We need the conductor between a thyristor module and the load terminal of one phase in a 400 V transfer switch; 3,000 a year. Datum, in mm: x from the terminal's middle, y back from the panel's face, z up from an earthed steel deck.

- It carries 300 A continuously at 40 °C, and 10 kA for one half cycle.
- The terminal's tongue, 40 wide, has its underside at z 19 and ends at y 44. Two M6 bolts at x ±11.2, y 34 are driven from above.
- A post carries it at x 0, y 117, z 45, with one M6 screw.
- The module's M10 terminal, 26 square, is at x 20, y 205, z 45.
- A fuse holder's foot needs an M4 screw at x 15, y 226, worked from above.
- A current transformer stands 30 to the right, from y 115 to 145.
- Live metal of the other pole begins at y 240, and at x 45. Keep at least 5.5 of air to it and to the deck.

The terminal sits low and to one side of the module, so the bar has to rise and shift sideways. Both are done in one piece of 5 mm copper, which saves a joint.

The front run lies under the tongue, with its underside 14 mm above the deck. Between y 60 and 91 the bar climbs 31 mm at 45° to the level of post and module. The inside bend radius is 6 mm, more than the thickness, so the outer face does not crack.

The sideways shift of 20 mm starts at y 155, behind the transformer. Finished in front of it, the shift would put the right edge, at x 35, into it. There the bar narrows from 40 to 30 mm. Measured square to the skew, about 27 × 5 = 135 mm² remain: 300 / 135 = 2.2 A/mm².

The tip ends at y 232, 8 mm short of the other pole. It is tapped M4, as no nut can be held beneath it. The front holes take pressed-in M6 nuts.

The blank is laser cut, folded, tapped, tumbled and tinned.

The part in FreeCAD (millimetres):

```python
"""Load bar. Cranked up from the terminal's tongue, and skewed over to the module's M10 terminal; its tip carries the fuse holder's foot.

x and y are the brief's; z is up from the underside of the front run, 14 above the deck.
The constants ending in _Z count from the floor of the case, 100.5 below the deck.
"""

import math

import FreeCAD as App
import Part
from FreeCAD import Vector

CLEAR = {2.5: 2.9, 3: 3.4, 4: 4.5, 5: 5.5, 6: 6.6, 8: 8.4, 10: 11, 12: 13.5}
CLINCH = {3: (4.2, 6.3, 1.5), 4: (5.4, 7.9, 2), 5: (6.4, 8.7, 2), 6: (8.7, 11, 4), 8: (10.5, 12.7, 5.5)}  # hole, body, height
GRID_Z, LOAD_Z = 167.5, 131.5
POLE_PITCH = 22.4
POLE_X = (-POLE_PITCH / 2, POLE_PITCH / 2)
SEAT_LOW = -6
TONGUE_T = 3
TONGUE_BOLT_Y = 34
TONGUE_TOP = SEAT_LOW - TONGUE_T
BAR_W, BAR_T, BAR_START, BAR_CORNER = 40, 5, 24, 3
GRID_BAR_Z = GRID_Z + TONGUE_TOP - TONGUE_T - BAR_T  # undersides
LOAD_BAR_Z = LOAD_Z + TONGUE_TOP - TONGUE_T - BAR_T
LINK_Z = GRID_BAR_Z - BAR_T
CRANK_Y, CRANK_R, CRANK = 60, 6, LINK_Z - LOAD_BAR_Z  # rises at 45 degrees
SKEW_Y = (155, 185)
END_W = 30
MODULE_PITCH = 50
MODULE_SHIFT, MODULE_Y = 20, 255  # to the right of its load terminal
LOAD_BAR_END = 232
LOAD_TAP_AT = (15, 226)
LOAD_POST_Y = 117


def rounded(points, radii):
    """Face of a polygon with a radius at each corner; 0 leaves it sharp."""
    corners = []
    for k, (p, r) in enumerate(zip(points, radii)):
        if r == 0:
            corners.append((p, p, p))
            continue
        a = (points[k - 1] - p).normalize()
        b = (points[(k + 1) % len(points)] - p).normalize()
        half = a.getAngle(b) / 2
        start, end = p + a * (r / math.tan(half)), p + b * (r / math.tan(half))
        middle = p + (a + b).normalize() * (r / math.sin(half) - r)
        corners.append((start, middle, end))
    edges = []
    for k, (start, middle, end) in enumerate(corners):
        edges.append(Part.LineSegment(corners[k - 1][2], start).toShape())
        if radii[k] > 0:
            edges.append(Part.Arc(start, middle, end).toShape())
    return Part.Face(Part.Wire(edges))


def folded(path, thick, radius):
    """Section of a folded sheet, in the YZ plane. The path is one face; the metal lies to its left."""
    points = [Vector(0, y, z) for y, z in path]
    ways = [(b - a).normalize() for a, b in zip(points, points[1:])]
    lefts = [Vector(0, -w.z, w.y) for w in ways]
    others = [p + (a + b) * (thick / (1 + a.dot(b))) for p, a, b in zip(points, lefts[:1] + lefts, lefts + lefts[-1:])]
    radii, other_radii = [0] * len(points), [0] * len(points)
    for k in range(1, len(ways)):
        inner, outer = (other_radii, radii) if ways[k - 1].cross(ways[k]).x > 0 else (radii, other_radii)
        inner[k] = radius
        outer[k] = radius + thick
    return rounded(points + others[::-1], radii + other_radii[::-1])


def pierce(shape, places, d, depth):
    """Holes from the face at each place down into the metal."""
    return shape.cut([Part.makeCylinder(d / 2, depth, p, Vector(0, 0, -1)) for p in places])


def crank_line(start, end):
    """The underside of a load bar, seen from the side."""
    return [(start, 0), (CRANK_Y, 0), (CRANK_Y + CRANK, CRANK), (end, CRANK)]


bolt, top = MODULE_Y - MODULE_PITCH, CRANK + BAR_T
edge = [(0, BAR_W, BAR_START), (0, BAR_W, SKEW_Y[0]), (MODULE_SHIFT, END_W, SKEW_Y[1]), (MODULE_SHIFT, END_W, LOAD_BAR_END)]

# The cranked sheet runs 1 mm past the plan at both ends, and the plan 1 mm past the sheet above and below
section = folded(crank_line(BAR_START - 1, LOAD_BAR_END + 1), BAR_T, CRANK_R)
sheet = section.translated(Vector(-BAR_W, 0, 0)).extrude(Vector(2 * BAR_W, 0, 0))
outline = [Vector(x + w / 2, y, -1) for x, w, y in edge] + [Vector(x - w / 2, y, -1) for x, w, y in reversed(edge)]
plan = rounded(outline, [BAR_CORNER] * len(outline))
bar = sheet.common(plan.extrude(Vector(0, 0, top + 2)))

bar = pierce(bar, [Vector(x, TONGUE_BOLT_Y, BAR_T) for x in POLE_X], CLINCH[6][0], BAR_T)
bar = pierce(bar, [Vector(0, LOAD_POST_Y, top)], CLEAR[6], BAR_T)
bar = pierce(bar, [Vector(*LOAD_TAP_AT, top)], 4, BAR_T)
bar = pierce(bar, [Vector(MODULE_SHIFT, bolt, top)], CLEAR[10], BAR_T)

result = bar.removeSplitter()
Part.show(result)
```
